This plate bolts a six-legged mirror platform to a telescope. Datum: centre of the mounting face. Angles run counterclockwise seen from the leg side; positions are (outward, across) in mm, across being positive counterclockwise.

- Telescope, at 30°, 150° and 270°: M10 at (328, ±68) and (210, ±32); 8 mm dowel at (325, 0).
- Leg seats on the other face, same angles: M6 screws at (245.7, ±35.4), (301.1, ±67.4), (264.7, ±16.3), (308.0, ±41.3); 6 mm dowels at (266.3, ±35.7), (290.5, ±49.7). Heads stay below the mounting face.
- Junction boxes, M4: at 30° (189, ±55.5); at 210° and 330° (231, 15.5) and (231, −95.5).
- Connector bracket, M5, at 90°: (234, −17), (234, −77), (234, −137).
- Each seat pushes or pulls 4.5 kN, 34.5° off the plate's normal.
- Cables hang in loops over the middle; leave at least Ø300 open below them. Outside limit Ø760.
- Keep it light. Six a year.

The loads enter close to the telescope's bolts, so a flat plate will do, and aluminium 6061-T6 keeps it light. I mill it from 14 mm plate and anodise it.

The outer M10 holes reach 335 + 5 = 340 mm from the centre, which sets Ø690 and leaves 5 mm of rim. Between the bolt groups nothing needs that radius, so three flats cut the disc at 256 mm.

The opening's sides lie 183 mm from the centre at the groups and 208 mm at the flats. That leaves the middle open below the cables, and strips 48 mm wide at the flats for two of the boxes and the bracket.

M10 threads run through all 14 mm, 1.4 diameters. The seat screws' counterbores are 7 mm deep: the 6 mm heads lie 1 mm under the face, with 7 mm of plate beneath them. Three M8 threads at 289 mm take lifting eyes.

The part in CadQuery (millimetres):

```python
"""Base plate."""

from math import asin, cos, radians, sin
import cadquery as cq

PLATE_D = 690
PLATE_T = 14
PLATE_FLAT = 256  # from the centre to a long side
PLATE_CORNER = 10
PLATE_CHAMFER = 1
OPENING_AT_LOBE = 183
OPENING_AT_FLAT = 208
OPENING_CORNER = 25
LOBES = (270, 30, 150)
FLATS = (330, 90, 210)
MOUNT_THREAD = 10  # to the telescope
MOUNT_SPOTS = ((328, 68), (328, -68), (210, 32), (210, -32))  # outward and across, on each lobe
MOUNT_DOWEL_D = 8
MOUNT_DOWEL_R = 325
EYE_THREAD = 8  # for lifting eyes
EYE_R = 289
PLATE_COUNTERBORE = 7
JOINT_R = 273
JOINT_SPREAD = 14  # degrees to each side of a lobe
LEG_L = 266
LEG_RUN = 2 * JOINT_R * sin(radians(30 - JOINT_SPREAD))
CLEAR = {3: 3.4, 4: 4.5, 5: 5.5, 6: 6.6, 8: 9}
COUNTERBORE = {3: 6, 4: 8, 5: 10, 6: 11}
LEAD_IN = 0.5
SEAT_SHOULDER = 30  # from the joint's centre
SEAT_SETBACK = SEAT_SHOULDER * sin(asin(LEG_RUN / LEG_L))  # level distance from the joint's centre, as the leg leans
SEAT_THREAD = 6
SEAT_SCREWS = ((32, 0), (-32, 0), (25, -26), (-25, -26))
SEAT_DOWEL_D = 6
SEAT_DOWELS = ((14, -10), (-14, -10))
BOX_T = 18
BOX_R, BOX_ALONG = 222, -40
REAR_BOX = (LOBES[1], 180, 0)  # the third stands inside a lobe and leaves the rear flat to the connectors: angle, outward, across
BOX_SCREW_PITCH = 111
BOX_THREAD = 4
PANEL_ALONG = -77
PANEL_SCREWS = ((234, 60), (234, 0), (234, -60))
PANEL_THREAD = 5


def polar(r, angle):
    return cq.Vector(r * cos(radians(angle)), r * sin(radians(angle)), 0)


def around(angles, spots):
    """Spots given outward and across, repeated at each angle."""
    return [polar(out, a) + polar(across, a + 90) for a in angles for out, across in spots]


def on_seats(spots):
    """Spots given along the level pin and along the leg's run, repeated at each lower joint."""
    places = []
    for lobe in LOBES:
        for side in (-1, 1):
            joint = polar(JOINT_R, lobe + side * JOINT_SPREAD)
            run = lobe + side * 120  # the leg's heading, seen from above
            places += [joint + polar(x, run - 90) + polar(y - SEAT_SETBACK, run) for x, y in spots]
    return places


BOX_STANDS = [(FLATS[0], BOX_R, BOX_ALONG), REAR_BOX, (FLATS[2], BOX_R, BOX_ALONG)]
PLATE_SCREW_SPOTS = on_seats(SEAT_SCREWS)
PLATE_DOWEL_SPOTS = on_seats(SEAT_DOWELS)
MOUNT_HOLE_SPOTS = around(LOBES, MOUNT_SPOTS)
MOUNT_DOWEL_SPOTS = around(LOBES, [(MOUNT_DOWEL_R, 0)])
EYE_SPOTS = around(LOBES, [(EYE_R, 0)])
BOX_SCREW_SPOTS = [
    polar(out + BOX_T / 2, a) + polar(across + way * BOX_SCREW_PITCH / 2, a + 90)
    for a, out, across in BOX_STANDS
    for way in (1, -1)
]
PANEL_SCREW_SPOTS = around([FLATS[1]], [(out, across + PANEL_ALONG) for out, across in PANEL_SCREWS])


def triangle(flat, corner_angle):
    """A triangular plate, sized from the centre to a side."""
    return (
        cq.Workplane("XY")
        .polygon(3, 4 * flat)
        .extrude(PLATE_T)
        .rotate((0, 0, 0), (0, 0, 1), corner_angle)
    )


def plate_opening():
    return (
        triangle(OPENING_AT_FLAT, LOBES[0])
        .intersect(triangle(OPENING_AT_LOBE, FLATS[0]))
        .edges("|Z")
        .fillet(OPENING_CORNER)
    )


def make_moving_plate():
    """The mounting face is z = 0; the seats stand on the other."""
    plate = (
        cq.Workplane("XY")
        .circle(PLATE_D / 2)
        .extrude(PLATE_T)
        .intersect(triangle(PLATE_FLAT, LOBES[0]))
        .edges("|Z")
        .fillet(PLATE_CORNER)
        .cut(plate_opening())
        .faces("|Z")
        .edges()
        .chamfer(PLATE_CHAMFER)
    )
    # dowel holes, with a lead-in at both ends
    plate = (
        plate.faces(">Z")
        .workplane(origin=(0, 0, 0))
        .pushPoints(PLATE_DOWEL_SPOTS)
        .hole(SEAT_DOWEL_D)
        .edges("%CIRCLE")
        .edges(cq.selectors.RadiusNthSelector(0))
        .chamfer(LEAD_IN)
    )
    # seat screws, counterbored from the mounting face
    plate = (
        plate.copyWorkplane(cq.Workplane("XY"))
        .pushPoints(PLATE_SCREW_SPOTS)
        .circle(COUNTERBORE[SEAT_THREAD] / 2)
        .cutBlind(PLATE_COUNTERBORE)
    )
    return (
        plate.faces(">Z")
        .workplane(origin=(0, 0, 0))
        .pushPoints(PLATE_SCREW_SPOTS)
        .hole(CLEAR[SEAT_THREAD])
        .pushPoints(MOUNT_HOLE_SPOTS)
        .hole(MOUNT_THREAD)
        .pushPoints(MOUNT_DOWEL_SPOTS)
        .hole(MOUNT_DOWEL_D)
        .pushPoints(EYE_SPOTS)
        .hole(EYE_THREAD)
    )


result = (
    make_moving_plate()
    .faces(">Z")
    .workplane(origin=(0, 0, 0))
    .pushPoints(BOX_SCREW_SPOTS)
    .hole(BOX_THREAD)
    .pushPoints(PANEL_SCREW_SPOTS)
    .hole(PANEL_THREAD)
)
```
